At the tail of a zither 43 strings climb the end face, turn through 90 degrees and run level along the instrument. This piece supports them at the turn.

Datum: x inward from the tail face, z up from the top's surface. The strings spread over 268 mm along the tail and pull 178 N each. Their speaking length starts on a 2.5 mm steel rod centred at x = 15.5, z = 11. A second steel rod, 4 mm thick, must guide them round the lower corner so that they touch no wood; its place is yours to choose, but strings may stand no more than 2 mm out from the tail face.

Below is a maple block whose upper face is at z = −4. The 4 mm plywood top may be notched to suit. The joint must hold for ten years even if the glue lets go. Make 2,000 a year.

The strings push down and inward with 43 × 178 = 7.65 kN each way, so I let wood carry both. The bridge goes through a notch in the top and stands on the block. Inward it bears on the notch's edge: 7,654/(269 × 4) = 7 MPa.

It is maple, 278 mm long, 20 mm wide and 15 mm high, of which 11 mm shows. The inner corners are R4.5, to match a routed notch.

A 30 degree bevel runs through the centres of both rods, so each lies about half sunk in a groove and the strings hold it there. That puts the 4 mm rod at x = 1.5, z = 2.9. It stands 0.5 mm proud of the tail face and keeps the strings off the wood. Wood backs about 3.7 mm of its width, so the groove sees 178/(6.35 × 3.7) = 8 MPa.

The blank is routed flat, with R2 top edges, then bevelled and grooved on an angle plate. It is painted.

The part in CadQuery (millimetres):

```python
"""Tail bridge. Stands on the tail block, flush with the tail face; the strings press it against the edge of the top."""

from math import radians, tan
import cadquery as cq

TOP_T = 4
ROD_D = 2.5
BRIDGE_R = 2
BRIDGE_H = 11
TAIL_BRIDGE_L, TAIL_BRIDGE_W = 278, 20
TAIL_BEVEL, TAIL_CORNER = 30, 4.5  # the bevel runs through the middle of both rods
TAIL_ROD_X, SADDLE_X, SADDLE_D = 15.5, 1.5, 4  # from the tail face; the saddle rod stands proud of it, so no string touches wood
SADDLE_Z = BRIDGE_H - (TAIL_ROD_X - SADDLE_X) * tan(radians(TAIL_BEVEL))


def tail_bridge_plan(gap=0):
    """The tail bridge's foot, or with a gap at its ends the top's notch for it."""
    return (
        cq.Sketch()
        .push([(TAIL_BRIDGE_W / 2, 0)])
        .rect(TAIL_BRIDGE_W, TAIL_BRIDGE_L + 2 * gap)
        .reset()
        .vertices(">X")
        .fillet(TAIL_CORNER)
        .reset()
    )


plan = tail_bridge_plan()
part = (
    cq.Workplane("XY", origin=(0, 0, -TOP_T))
    .placeSketch(plan)
    .extrude(TOP_T + BRIDGE_H)
    .faces(">Z")
    .edges()
    .fillet(BRIDGE_R)
)

bevel = (
    cq.Workplane("XZ")
    .moveTo(TAIL_ROD_X, BRIDGE_H)
    .lineTo(0, BRIDGE_H - TAIL_ROD_X * tan(radians(TAIL_BEVEL)))
    .lineTo(0, BRIDGE_H)
    .close()
    .extrude(TAIL_BRIDGE_L, both=True)
)
rods = (
    cq.Workplane("XZ")
    .moveTo(SADDLE_X, SADDLE_Z)
    .circle(SADDLE_D / 2)
    .moveTo(TAIL_ROD_X, BRIDGE_H)
    .circle(ROD_D / 2)
    .extrude(TAIL_BRIDGE_L, both=True)
)

result = part.cut(bevel).cut(rods)
```
